This is the body of a snow robot's front axle. The datum is the steering axis at the underside of its floor, x backward, z up. It bolts with M8 between posts whose inner faces stand 170 mm apart: at x -40, z 15, 37 and 72, and at x 181, z 29 and 51. A steering servo sits on the floor with a 27.7 mm pilot on the axis and M6 threads at x 0 and 85, y ±24; its case starts at x -32 and is 34 mm tall, and its motor, from x 36 back, reaches 74 mm above the floor. A 25 mm square bar ties the walls at x 14, z 53, where the springs push up with about 1,100 N a side when snow clings to the blade, and twice that over bumps. Wishbone hangers join the underside at x -23.5 and 104, and a cover takes M5 screws at x 60 and 145, z 73. On the robot the floor slopes down toward the front by 7°. Slush gets in. Thirty are built a year.

The posts set the width, the highest bolt the height: an open channel, 170 mm outside, 82 mm high and 255 mm long, reaches every joint in one piece. It is laser-cut from 3 mm S355 and bent twice; the M8 holes are finished in a jig. The hangers and spring lugs are welded to flat faces, and the tie bar keeps the walls from being pushed apart or together by the springs.

That bar makes the servo awkward to fit. Its tall motor can't pass underneath, so it is lowered in behind the bar and slid forward. The front of the case, at x -32, has to clear the bar's rear edge at x 26.5, which takes at least 58.5 mm. The pilot's hole is therefore a 28 mm wide slot, 65 mm between its end centres, and the pilot seats in its front end.

Melt water runs down the sloping floor, past the servo and out at the channel's open front end. A 70 mm hole in the floor behind the servo lets out much of the slush and water that come in there; it can't drain what falls in ahead of it.

The part in build123d (millimetres):

```python
"""Subframe. Here the steering axis is at x -75, and the floor's underside at z -220."""

from build123d import *

Y = Vector(0, 1, 0)
Z = Vector(0, 0, 1)
CLEAR = {3: 3.4, 4: 4.5, 5: 5.5, 6: 6.6, 8: 9, 10: 11, 12: 13}
BAR = 30
HALF = BAR / 2
FRAME_Y = 115
FRAME_IN = FRAME_Y - BAR
NOSE_POST_X = -115
NOSE_BOLT_Z = -148
MID_POST_X = 106
MID_BOLT_Z = (-169, -191)
SUB_T, SUB_X, SUB_TOP, SUB_UNDER = 3, (NOSE_POST_X - HALF, 125), -138, -220
COVER_SCREW_X, COVER_SCREW_Z = (-15, 70), -147
FOOT_BOLT_Z = (-183, -205)
TUBE_R = 36
WISHBONE_FRONT = -111
KINGPIN_X = WISHBONE_FRONT + TUBE_R
SERVO_PILOT = 28
SERVO_SLIDE = 65
SERVO_SCREWS = [(x, y) for x in (0, 85) for y in (-24, 24)]


def rod(d, start, way, length, mode=Mode.ADD):
    with Locations(Plane(start, z_dir=way)):
        Cylinder(d / 2, length, align=(Align.CENTER, Align.CENTER, Align.MIN), mode=mode)


def bore(d, start, way, depth):
    rod(d, start, way, depth, Mode.SUBTRACT)


def across(d, middle, way, length=120):
    """A hole right through, to both sides of its middle."""
    bore(d, Vector(middle) - way * length / 2, way, length)


def prism(plane, sketch, length, mode=Mode.ADD):
    extrude(plane * sketch, length, dir=plane.z_dir, mode=mode)


def beside(line, gap):
    """The line that runs a gap to the left of a line of points."""
    ways = [(Vector(b) - Vector(a)).normalized() for a, b in zip(line, line[1:])]
    lefts = [Z.cross(way) for way in (ways[0], *ways, ways[-1])]
    return [tuple(Vector(p) + (a + b) * gap / (1 + a.dot(b)))[:2] for p, a, b in zip(line, lefts, lefts[1:])]


def folded(line, t, r):
    """The section of a sheet that lies to the left of a line of points, bent with the inside radius r."""
    other = beside(line, t)
    with BuildSketch() as sketch:
        Polygon(*line, *reversed(other), align=None)
        for k in range(1, len(line) - 1):
            turns_left = (Vector(line[k]) - Vector(line[k - 1])).cross(Vector(line[k + 1]) - Vector(line[k])).Z > 0
            for corner, radius in ((line[k], r + t * turns_left), (other[k], r + t * (not turns_left))):
                fillet(sketch.vertices().sort_by_distance((*corner, 0))[0], radius)
    return sketch.sketch


with BuildPart() as channel:
    section = folded([(-FRAME_IN, SUB_TOP), (-FRAME_IN, SUB_UNDER), (FRAME_IN, SUB_UNDER), (FRAME_IN, SUB_TOP)], SUB_T, SUB_T)
    prism(Plane.YZ.offset(SUB_X[0]), section, SUB_X[1] - SUB_X[0])
    for x, z in [(NOSE_POST_X, NOSE_BOLT_Z), *((NOSE_POST_X, z) for z in FOOT_BOLT_Z), *((MID_POST_X, z) for z in MID_BOLT_Z)]:
        across(CLEAR[8], (x, 0, z), Y, 2 * FRAME_Y)
    for x in COVER_SCREW_X:
        across(CLEAR[5], (x, 0, COVER_SCREW_Z), Y, 2 * FRAME_Y)
    with BuildSketch(Plane.XY.offset(SUB_UNDER)):  # the servo slides forward under the strut bar, until its pilot seats
        SlotCenterPoint((KINGPIN_X + SERVO_SLIDE / 2, 0), (KINGPIN_X, 0), SERVO_PILOT)
        with Locations(*((KINGPIN_X + x, y) for x, y in SERVO_SCREWS)):
            Circle(CLEAR[6] / 2)
    extrude(amount=SUB_T, mode=Mode.SUBTRACT)
    across(70, (76, 0, SUB_UNDER), Z)  # drain

result = channel.part
```
